- Floor of an upright knife mill. It carries rotor bearings, posts, motor and fan, and lets shred fall through.
- Positions (x, y) in mm from the rotor's axis, y rearward.
- On top: bearing housing, 120 diameter, six M8 threads at radius 51. Knife post: M10 at (-17.5, -212) and (17.5, -239), 8 mm dowel at (-17.5, -176). Rear post: M10 at (0, 179) and (0, 213), dowel at (0, 196). Motor posts: M10 at (±240, 192). 12 mm pins at (±24.6, 172.6) and (±24.6, 209.9). Earth screw: M6 at (298, 185).
- Through the middle: the rotor's shaft, 45 diameter, with a circlip 56 across.
- Shred falls between screen (radius 168) and casing (radius 202).
- Below: funnel flange, radius 208 to 226, six M6 screws at 218. Fan ties, M10, at (±195, -195) and (±110, 212). Rubber mounts, M10, at (±298, -160) and (±298, 235).
- Room: stops at x = ±330; motor plate, 520 wide, slides forward to y = 234.
- Knife gap 0.15; rotor top 153 above the plate.
- 150 a year.

This plate sets where rotor and fixed knife stand, so accuracy decides how it is made. It is laser-cut S235, stress-relieved, ground flat to 19.5 mm, then drilled and coated. The recess, the holes, the faces under the posts and, for contact, the earth screw's seat are masked: a coat of 0.06 mm would narrow the recess by 0.12 mm, and its H7 tolerance is only 0.035 mm. A tilt of 0.1 mm across the 120 mm housing would move the rotor's top by 0.1 x 153 / 120 = 0.13 mm, nearly the whole knife gap.

- **Register:** a 120 mm H7 recess, 4 mm deep, centres the housing. It is cut in one set-up with the dowel holes, because together they place the knife.
- **Passages:** six curved slots, 28 mm wide at radius 185, stay 3 mm clear of screen and casing. Four lands of about 30 mm and two wider ones, at front and rear, hold the middle to the rim.
- **Countersinks:** the post screws enter from below with sunk heads, as two of them lie under the funnel's flange.
- **Outline:** 650 x 540 mm, 5 mm clear of each side stop. A rear bay, 532 x 41 mm, leaves 5 mm ahead of the motor plate at the end of its travel.

The model, in CadQuery:

```python
"""Bottom plate."""

import math
import cadquery as cq

PLATE_T = 19.5
PLATE_HALF, PLATE_Y, PLATE_CORNER, PLATE_CROP, MILL_EARTH = 325, 270, 10, (175, 80), (298, 185)
BAY_HALF, BAY_Y = 266, 229  # the motor plate moves in a bay at the rear
PASSAGE_W, PASSAGE_ARC, PASSAGE_PITCH = 28, 34, 52  # three on each side lead the particles down into the funnel
MOUNTS = [(x, y) for y in (-160, 235) for x in (-298, 298)]
MOUNT_HOLE = 12
HOUSING_D = 120
HOUSING_SEAT = 4
HOUSING_BOLT_R = 51
SHAFT_HOLE = 66
REAR_POST_HALF = 15
DOWELS = [(-17.5, -176), (0, 196)]
DOWEL_D = 8
POST_SCREWS = [(-17.5, -212), (17.5, -239), (0, 179), (0, 213)]
MOTOR_POSTS = [(-240, 192), (240, 192)]
SCREEN_R = 165
SCREEN_T = 3
CASING_R, CASING_T = 202, 3
HINGE_PIN_D = 12
HINGE_PIN_HOLE = 12.1
HINGE_PIN_DEPTH = 10
TAIL_PLAY = 0.3
TAIL_R = HINGE_PIN_D / 2 + TAIL_PLAY
FUNNEL_BOLT_R = 218
TIE_BOLTS = [(s * x, y) for x, y in ((195, -195), (110, 212)) for s in (-1, 1)]
SIDES = (-1, 1)
M6 = 6
M8_CLEAR = 9
M10_CLEAR = 11
M10_SINK = 22.4


def sin(degrees):
    return math.sin(math.radians(degrees))


def cos(degrees):
    return math.cos(math.radians(degrees))


def six_round(radius):
    return [(radius * cos(a), radius * sin(a)) for a in range(0, 360, 60)]


def tail_pins(radius, t):
    """Left and right: the pin beside the rear post, round which a screen or casing half of that radius and thickness hooks its end."""
    x = REAR_POST_HALF + TAIL_PLAY + t + TAIL_R
    return [(s * x, math.sqrt((radius + t + TAIL_R) ** 2 - x * x)) for s in SIDES]


SCREEN_PINS, CASING_PINS = tail_pins(SCREEN_R, SCREEN_T), tail_pins(CASING_R, CASING_T)
HOUSING_BOLTS = six_round(HOUSING_BOLT_R)
FUNNEL_BOLTS = six_round(FUNNEL_BOLT_R)


def bottom_blank():
    side = [(PLATE_HALF - PLATE_CROP[0], -PLATE_Y), (PLATE_HALF, PLATE_CROP[1] - PLATE_Y), (PLATE_HALF, PLATE_Y), (BAY_HALF, PLATE_Y), (BAY_HALF, BAY_Y)]
    return (
        cq.Workplane("XY")
        .polyline(side + [(-x, y) for x, y in side[::-1]])
        .close()
        .extrude(PLATE_T)
        .edges("|Z")
        .fillet(PLATE_CORNER)
    )


def passage():
    """An arc slot with round ends, centred on +x."""
    middle, r, a = (SCREEN_R + SCREEN_T + CASING_R) / 2, PASSAGE_W / 2, PASSAGE_ARC / 2
    inner, outer = middle - r, middle + r
    tip_x, tip_y = middle * cos(a) - r * sin(a), middle * sin(a) + r * cos(a)
    return (
        cq.Workplane("XY")
        .moveTo(inner * cos(a), -inner * sin(a))
        .threePointArc((inner, 0), (inner * cos(a), inner * sin(a)))
        .threePointArc((tip_x, tip_y), (outer * cos(a), outer * sin(a)))
        .threePointArc((outer, 0), (outer * cos(a), -outer * sin(a)))
        .threePointArc((tip_x, -tip_y), (inner * cos(a), -inner * sin(a)))
        .close()
        .extrude(PLATE_T)
    )


piece = bottom_blank()
for angle in [half + k * PASSAGE_PITCH for half in (0, 180) for k in (-1, 0, 1)]:
    piece = piece.cut(passage().rotate((0, 0, 0), (0, 0, 1), angle))

piece = piece.faces(">Z").workplane(origin=(0, 0, PLATE_T))
for places, d in (([(0, 0)], SHAFT_HOLE), (HOUSING_BOLTS, M8_CLEAR), (MOUNTS, MOUNT_HOLE), ([*FUNNEL_BOLTS, MILL_EARTH], M6), (DOWELS, DOWEL_D)):
    piece = piece.pushPoints(places).hole(d)

piece = (
    piece
    .pushPoints([(0, 0)]).hole(HOUSING_D, HOUSING_SEAT)  # register of the bearing housing
    .pushPoints(SCREEN_PINS + CASING_PINS).hole(HINGE_PIN_HOLE, HINGE_PIN_DEPTH)
    # countersinks for ISO 10642 screws
    .pushPoints(TIE_BOLTS).cskHole(M10_CLEAR, M10_SINK, 90)
    # from below, where the workplane's y points to -y
    .faces("<Z").workplane(origin=(0, 0, 0))
    .pushPoints([(x, -y) for x, y in POST_SCREWS + MOTOR_POSTS]).cskHole(M10_CLEAR, M10_SINK, 90)
)

result = piece
```
